Needed: a former for the coil of a 24 V electromagnetic brake, 20,000 a year.

- It goes into a ring-shaped groove in the magnet's iron: 35 mm inside, 51 mm outside, 20 mm deep, measured from the pole face.
- A moving steel ring closes on that pole face, so nothing may stand out of the groove.
- Winding: 1290 turns of 0.26 mm enamelled wire, machine-wound. At 64 % copper it takes a section of about 107 mm².
- After winding, the groove is filled with epoxy, which also leads away the coil's 10 W.
- The iron is earthed; the wire must not touch it at the inside or the ends.
- About 110 °C in service.

Winding room decides everything here: the groove offers 8 x 20 mm and the wire wants 107 mm², so walls must be as thin as they mould well. Glass-filled PBT, V0 grade, flows into 0.9 mm and stays stiff under the wire at 110 °C.

- **Tube:** bore 35.2 mm, opening to 35.4 mm at both ends as draft for two cores; outside 37.2 mm.
- **Cheeks:** 50 mm across, 1.1 mm thick at the root and 0.9 mm at the rim. The slope frees the two slides that form the winding room, and resists the push of the wire where it is greatest.
- **Length 19 mm:** on the groove's floor it ends 1 mm below the pole face.
- **Result:** about 17 mm between the cheeks and 6.3 mm of depth up to 49.8 mm, or 107 mm².

The 0.5 mm left round the cheeks lets the epoxy flow down past the coil.

CAD program (CadQuery, mm):

```python
"""Brake bobbin."""

import cadquery as cq

GROOVE_BORE = 35
GROOVE_D = 51
BOBBIN_L = 19
BOBBIN_WALL = 0.9
BOBBIN_PLAY = 0.2
BOBBIN_CONE = 0.2


def half_section(*corners):
    """A section to revolve about z, from (diameter, z) corners."""
    return cq.Workplane("XZ").polyline([(d / 2, z) for d, z in corners]).close()


BOBBIN_BORE, BOBBIN_D = GROOVE_BORE + BOBBIN_PLAY, GROOVE_D - 5 * BOBBIN_PLAY
BOBBIN_TUBE_D = BOBBIN_BORE + 2 * BOBBIN_WALL + 0.2


def winding_corners(d):
    """The room between the bobbin's cheeks, out to that diameter."""
    root = BOBBIN_WALL + BOBBIN_CONE
    rim = root - BOBBIN_CONE * (d - BOBBIN_TUBE_D) / (BOBBIN_D - BOBBIN_TUBE_D)
    return [(d, rim), (BOBBIN_TUBE_D, root), (BOBBIN_TUBE_D, BOBBIN_L - root), (d, BOBBIN_L - rim)]


result = half_section(
    (BOBBIN_BORE + 0.2, 0),
    (BOBBIN_D, 0),
    *winding_corners(BOBBIN_D),
    (BOBBIN_D, BOBBIN_L),
    (BOBBIN_BORE + 0.2, BOBBIN_L),
    (BOBBIN_BORE, BOBBIN_L / 2),
).revolve(360, (0, 0, 0), (0, 1, 0))
```
